- Props up the top rail of a welded sensor arch, close to the radar's middle. One in each side truss; 40 a year.
- x from the transom, z from the keel.
- Below: the flat top of a rail 30 wide, at z 918. The foot stands at x 1,612.
- Above: the flat underside of another rail 30 wide, at z 1,060. The head meets it at x 1,560.
- The radar stands over the upper rail, centred at x 1,575, and weighs 3.8 kg.
- Worst case: someone leans on the top with 500 N, and all of it comes down this one piece.
- It is welded at both ends and lives in salt spray.

The two points are 142 mm apart in height and 52 mm fore and aft, so the piece leans 20 degrees and is 151 mm long.

Strength doesn't choose the section. In 20 × 30 × 2 box tube, 500 N / cos 20° over 184 mm² is 3 MPa, and so short a tube won't buckle. Welding chooses it. At 30 mm wide it is flush with both rails, and 2 mm of wall can be TIG welded without burning through. 20 mm is deep enough for a weld along each side.

I use 6061, sawn from stock. Both ends are cut at the same 20 degrees, so the cuts are parallel. The saw is set once, and the piece fits either way up and in either truss. It has no holes.

The model, in FreeCAD:

```python
"""Brace. It lies along its own x here, from foot to head; its origin is the point on its middle at x 1586, z 990 in the boat."""

import math
import FreeCAD as App
import Part
from FreeCAD import Vector


def tan(degrees):
    return math.tan(math.radians(degrees))


def polar(radius, degrees):
    return Vector(radius * math.cos(math.radians(degrees)), radius * math.sin(math.radians(degrees)), 0)


TUBE = 30
TUBE_WALL = 2
RADAR_Z = 1110
# a point on its middle, its slope, its depth
BARS = {"middle rail": (1430, 903, 0, 30), "top rail": (1610, RADAR_Z - 25, 0, 50), "brace": (1586, 990, 110, 20)}
UPPER, LOWER = 1, -1
BUTTS = {  # the faces that each bar is cut to
    "brace": (("middle rail", UPPER), ("top rail", LOWER))}


def cuts(name):
    """Where a bar begins and ends along its middle, and the mitre there."""
    x, z, angle, _ = BARS[name]
    out = []
    for other, side in BUTTS[name]:
        face_x, face_z, face_angle, face_deep = BARS[other]
        normal = polar(1, face_angle + 90)
        at = (Vector(face_x - x, face_z - z, 0).dot(normal) + side * face_deep / 2) / polar(1, angle).dot(normal)
        out.append((at, 90 - (face_angle - angle) % 180))
    return out


def mitred(deep, wide, ends):
    """A length of box tube along x."""
    (start, first), (end, last) = ends
    corners = [Vector(at + tan(mitre) * y, y, -wide / 2)
               for at, mitre, y in ((start, first, -deep / 2), (end, last, -deep / 2), (end, last, deep / 2), (start, first, deep / 2))]
    tube = Part.Face(Part.makePolygon(corners + corners[:1])).extrude(Vector(0, 0, wide))
    length = 4 * max(-start, end)
    inner_deep = deep - 2 * TUBE_WALL
    inner_wide = wide - 2 * TUBE_WALL
    bore = Part.makeBox(length, inner_deep, inner_wide, Vector(-length / 2, -inner_deep / 2, -inner_wide / 2))
    return tube.cut(bore)


def truss_bar(name):
    return mitred(BARS[name][3], TUBE, cuts(name))


result = truss_bar("brace")
Part.show(result)
```
